This right-hand wall of a 12 kV breaker panel's lower frame encloses the cables to IP4X (no 1 mm wire may enter) and carries half of about 300 kg in a damp room. In mm in from the panel's side, back from its front and up from the floor, it meets M12 floor bolts (17 in, 130 and 760 back), a floor pan's edge (30 in), a tank's underside (505 up, from 320 back) with M8 studs (18 in, 400 and 780 back), door studs (13 in, 122 and 707 up; neck 5, head 10, lift 8), a rear sheet's 4.8 mm screws (18 in, 848 back, 60 and 445 up) and the drive room's wall (760 up). Through it, at back/up, may pass M8 panel bolts (65/95, 65/398, 65/700, 356/95, 795/95, 795/398), M8 partition bolts (344/55, 344/257, 344/458), a 5×40 earth bar (74/48) and a 100 mm cable port (245/166); 600 a year.

Nearly every neighbour needs a face or a hole here, so the wall is 2 mm DC01 sheet, laser-cut and folded. Half the panel weighs 150 × 9.81 = 1,470 N. Beside the cable port the web still has (840 − 100) × 2 mm, which gives 1 MPa, so strength doesn't set the thickness.

- **Flanges:** 30 mm wide, they seat the door, rear sheet, floor bolts and tank. They end at the floor pan's edge, where the two are welded.
- **Front part:** it rises to 759 mm, 1 mm short of the drive room's wall, and stays 1 mm clear of the tank's lower front. A notch frees the tank flange's fold from it.
- **Keyholes:** the 13 mm entry admits the stud's head. The 8 mm slot gives the neck 1.5 mm of play a side for weld error.
- **Panel bolts:** 15 × 10 mm slots let M8 bolts shift 3.5 mm fore and aft.
- **Row's end:** where no panel follows, a rubber cover shuts the cable port and bolts fill the partition's holes. Left open, the six slots and the earth bar's 12 × 42 mm hole would miss IP4X there, so each slot takes an M8 bolt, a nut and two 24 mm washers, and a 30 × 60 mm steel cover is bonded over the earth bar's hole. With its bolt 3.5 mm off centre, a washer still reaches 12 mm, and the slot's far end is 7.5 + 3.5 = 11 mm away. The cover laps the hole's edge by 9 mm all round.
- **Other gaps:** left open, every wall would also miss IP4X at the three corners where flanges meet (a 2.5 mm slit at the front foot), at the 4 mm wide notch, and at the 1 mm gaps to the tank and the drive room's wall, which sheet tolerances can widen. So the corners and notch are welded shut over a copper backing bar and ground flush before coating, and both gaps are filled with silicone sealant once the tank and the drive room's wall are fitted.

Powder coating follows welding, so that it covers the seams against condensation.

CAD program (build123d, mm):

```python
"""Feeder right side."""

from dataclasses import dataclass
from functools import cache
from math import atan2, cos, degrees, radians, sin
from build123d import *

def polar(r, angle, about=(0, 0)):
    return (about[0] + r * cos(radians(angle)), about[1] + r * sin(radians(angle)))


def heading(start, end):
    return degrees(atan2(end[1] - start[1], end[0] - start[0]))


def grid(us, vs):
    return [(u, v) for u in us for v in vs]


DEPTH = 850
BODY_H = 1650
BOX_H = 350
TOP = BODY_H + BOX_H
SHEET, WALL = 2, 2.5  # enclosure, tanks
POST = 30
STEP_Y = 320


@dataclass(frozen=True)
class Panel:
    kind: str
    width: float
    floor: float  # underside of the tank
    partition: float  # back of the cable room

    @property
    def half(self):
        return self.width / 2

    @property
    def inner(self):  # inside of the tank's side wall
        return self.half - SHEET - WALL

    @property
    def bushings(self):
        return self.floor + 125

    @property
    def step(self):
        return self.floor + 255

    @property
    def switch(self):
        return self.floor + 527

    @property
    def door_top(self):
        return self.step - 13

    @property
    def gauge(self):
        return (78 - self.half, INDICATOR_Z)

    @property
    def valve(self):
        return (148 - self.half, INDICATOR_Z)


FEEDER = Panel("Feeder", 420, 505, 322)
JOINT_Y = 65
JOINT_SLOTS = grid([JOINT_Y], (95, 398, 700, 1003, 1304, 1572)) + [(356, 95), (795, 95), (795, 398)]
PARTITION_BOLTS = grid([344], (55, 257, 458))
PORT_AT, PORT_D = (245, 166), 100  # round cable port in a feeder's sides; its neighbour's plain side shuts the inner one
EARTH_BAR = (5, 40)
EARTH_BAR_AT = (74, 48)
ANCHORS = grid([17], (130, 760))
FLANGE_HOLE = 18  # screws and studs in a post's flange, from the panel's edge
SEAT_STUDS_Y = (400, 780)
REAR_SCREW = 60
EDGE_SCREW = 13
DOOR_BOTTOM = 82
DOOR_STUD = 40
STUD_NECK = 5
KEY_SLOT = 8
KEY_HOLE = 13
KEY_RISE = 8
INDICATOR_Z = 1582


def discs(d, spots=((0, 0),)):
    with BuildSketch() as sketch:
        with Locations(*spots):
            Circle(d / 2)
    return sketch.sketch


def boxes(w, h, spots=((0, 0),), r=0):
    with BuildSketch() as sketch:
        with Locations(*spots):
            RectangleRounded(w, h, r) if r else Rectangle(w, h)
    return sketch.sketch


def slots(length, width, spots, angle=0):
    with BuildSketch() as sketch:
        with Locations(*spots):
            SlotOverall(length, width, rotation=angle)
    return sketch.sketch


def outline(points):
    """A polygon; a third number rounds that corner."""
    corners = [p[:2] for p in points]
    if sum(a[0] * b[1] - a[1] * b[0] for a, b in zip(corners, corners[1:] + corners[:1])) < 0:
        corners.reverse()
    with BuildSketch() as sketch:
        Polygon(*corners, align=None)
        for u, v, r in (p for p in points if len(p) == 3):
            fillet(sketch.vertices().sort_by_distance((u, v, 0))[0], r)
    return sketch.sketch


def strip(points, t, r=None):
    """Section of bent sheet. The points follow the face that is outside at the first bend; r is the inside radius."""
    r = r or t
    ways = [heading(a, b) for a, b in zip(points, points[1:])]
    turns = [(b - a + 180) % 360 - 180 for a, b in zip(ways, ways[1:])]
    side = 90 if turns[0] > 0 else -90
    face, back = [points[0]], [polar(t, ways[0] + side, points[0])]
    for point, way, turn in zip(points[1:], ways, turns):
        outside = turn * side > 0
        face.append((*point, r + t * outside))
        back.append((*polar(t / cos(radians(turn / 2)), way + turn / 2 + side, point), r + t * (not outside)))
    return outline(face + [points[-1], polar(t, ways[-1] + side, points[-1])] + back[::-1])


def pad(sketch, start, end, axis="z", mode=Mode.ADD):
    """Extrudes along an axis; the sketch's u and v are the two other axes, in alphabetical order."""
    low, high = sorted((start, end))
    plane = {"x": Plane.YZ.offset(low), "y": Plane.XZ.offset(-high), "z": Plane.XY.offset(low)}[axis]
    extrude((plane * sketch).faces(), high - low, dir=plane.z_dir, mode=mode)


def cut(sketch, start, end, axis="z"):
    pad(sketch, start, end, axis, Mode.SUBTRACT)


def other_hand(left):
    with BuildPart() as piece:
        mirror(left, Plane.YZ)
    return piece.part


BEND, CORNER, LEG = 2 * SHEET, 2 * SHEET + 0.5, 10  # outside radius; where a flange ends; a flange's root in the flat
BACK = DEPTH - SHEET


def side_holes(top):
    """What every side has, so that any two panels can be coupled. At a row's end, washers and a cover shut the slots and the earth bar's hole."""
    cut(slots(15, 10, [s for s in JOINT_SLOTS if s[1] < top]), 0, SHEET, "x")
    cut(discs(9, PARTITION_BOLTS), 0, SHEET, "x")
    cut(boxes(EARTH_BAR[0] + 7, EARTH_BAR[1] + 2, [EARTH_BAR_AT], 1), 0, SHEET, "x")
    cut(discs(14, ANCHORS), 0, SHEET)


def door_studs(p):
    return (DOOR_BOTTOM + DOOR_STUD, p.door_top - DOOR_STUD)


def rear_screws(top):
    return (REAR_SCREW, top - REAR_SCREW) if top < TOP else (REAR_SCREW, TOP / 3, 2 * TOP / 3, top - REAR_SCREW)


def frame_side(p):
    """The left one: its outer face on x = 0. After folding, its open corners and the notch are welded shut."""
    seat, relief = p.floor - BEND, p.floor - BEND - 3
    with BuildPart() as piece:
        pad(outline([(BEND, BEND), (BACK - BEND, BEND), (BACK - BEND, seat), (STEP_Y + 3, seat), (STEP_Y + 3, relief),
                     (STEP_Y - 1, relief), (STEP_Y - 1, p.step - 1), (BEND, p.step - 1)]), 0, SHEET, "x")
        pad(strip([(0, LEG), (0, 0), (POST, 0)], SHEET), CORNER, p.step - 1)
        pad(strip([(0, BACK - LEG), (0, BACK), (POST, BACK)], SHEET), CORNER, p.floor - CORNER)
        pad(strip([(0, LEG), (0, 0), (POST, 0)], SHEET), CORNER, BACK - CORNER, "y")
        pad(strip([(0, p.floor - LEG), (0, p.floor), (POST, p.floor)], SHEET), STEP_Y + 3, BACK - CORNER, "y")
        side_holes(p.step)
        if p is FEEDER:
            cut(discs(PORT_D, [PORT_AT]), 0, SHEET, "x")
        cut(discs(9, grid([FLANGE_HOLE], SEAT_STUDS_Y)), p.floor - SHEET, p.floor)
        cut(discs(3.8, grid([FLANGE_HOLE], rear_screws(p.floor))), BACK - SHEET, BACK, "y")
        for z in door_studs(p):  # keyholes
            cut(slots(KEY_RISE + STUD_NECK, KEY_SLOT, [(EDGE_SCREW, z + KEY_RISE / 2)], 90) + discs(KEY_HOLE, [(EDGE_SCREW, z + KEY_RISE)]), 0, SHEET, "y")
    return piece.part


@cache
def make_feeder_right_side():
    return other_hand(frame_side(FEEDER))


result = make_feeder_right_side()
```
